We need the cam that presses a microswitch when a valve reaches the end of its quarter turn. One cam works at the shut end, and the same piece, turned over, at the open end.

It sits on a hub with 88 splines, 2.4 mm high, between radii of 11 and 11.7 mm. The shaft through it is 11.9 mm across. The hubs' seating faces are 22.5 mm apart and both cams stand between them. A spring, 15.4 mm outside and 13.5 mm long as fitted, pushes the cams apart. To reset a cam, the fitter lifts it off its splines against the spring.

The switch's roller covers 3.7 to 8.5 mm from the cam's seating face. At rest its near side is 14.7 mm from the axis, and the switch has tripped once it is pushed out to 16.3 mm. It must stay tripped if the valve's end position is reset by 5°. The roller must not catch on a lifted cam. 6,000 a year, two per valve.

The roller's positions give the two radii. The round part is 14 mm, which leaves the resting roller 0.7 mm free. The lobe is 17 mm and pushes it 2.3 mm, 0.7 mm beyond the tripping point.

The lobe holds that radius for about 18° between its rounded corners. One spline step of 4.1° and a 5° change of the end position together use about half of it. Equal 13° ramps on both sides let the same cam work turned over.

Each cam is 9.5 mm tall, so the pair leaves 22.5 − 19 = 3.5 mm of lift, enough to clear the 2.4 mm splines. A cam lifted that far still has its side under the whole roller, from 0.2 to 5 mm above its seating face, so the roller can't drop behind an edge.

It is moulded in ABS, because the load is light and the splines come with the mould. A 5 mm deep pocket takes the spring, which rests on a 2 mm web. The 12.4 mm hole slides freely on the shaft.

The model, in CadQuery:

```python
"""Switch cam."""

from math import cos, radians, sin
import cadquery as cq

SHAFT_D = 12
TRIP_R = 14
TRIP_T = 9.5
TRIP_WEB = 4.5
LOBE_R, DWELL, RAMP = 17, 20, 13
SPLINES = 88
SPLINE_R = 11
SPLINE_H = 2.4


def polar(r, angle):
    return r * cos(radians(angle)), r * sin(radians(angle))


def splines(grow):
    points = [polar(SPLINE_R + grow + 0.7 * (k % 2), 180 * k / SPLINES) for k in range(2 * SPLINES)]
    return cq.Workplane("XY").polyline(points).close().extrude(SPLINE_H + grow)


edge = (
    cq.Sketch()
    .arc((0, 0), LOBE_R, 0, DWELL)
    .segment(polar(LOBE_R, DWELL), polar(TRIP_R, DWELL + RAMP))
    .arc((0, 0), TRIP_R, DWELL + RAMP, 360 - DWELL - 2 * RAMP)
    .segment(polar(TRIP_R, 360 - RAMP), polar(LOBE_R, 0))
    .assemble()
    .vertices()
    .fillet(0.6)
    .reset()
)

cam = (
    cq.Workplane("XY")
    .placeSketch(edge)
    .extrude(TRIP_T, taper=0.6)
    .cut(splines(0.1))
    .faces(">Z")
    .workplane(origin=(0, 0, 0))
    .circle(TRIP_R - 2)
    .cutBlind(TRIP_WEB - TRIP_T, taper=1)
    .faces(">Z")
    .workplane(origin=(0, 0, 0))
    .hole(SHAFT_D + 0.4)
)

result = cam
```
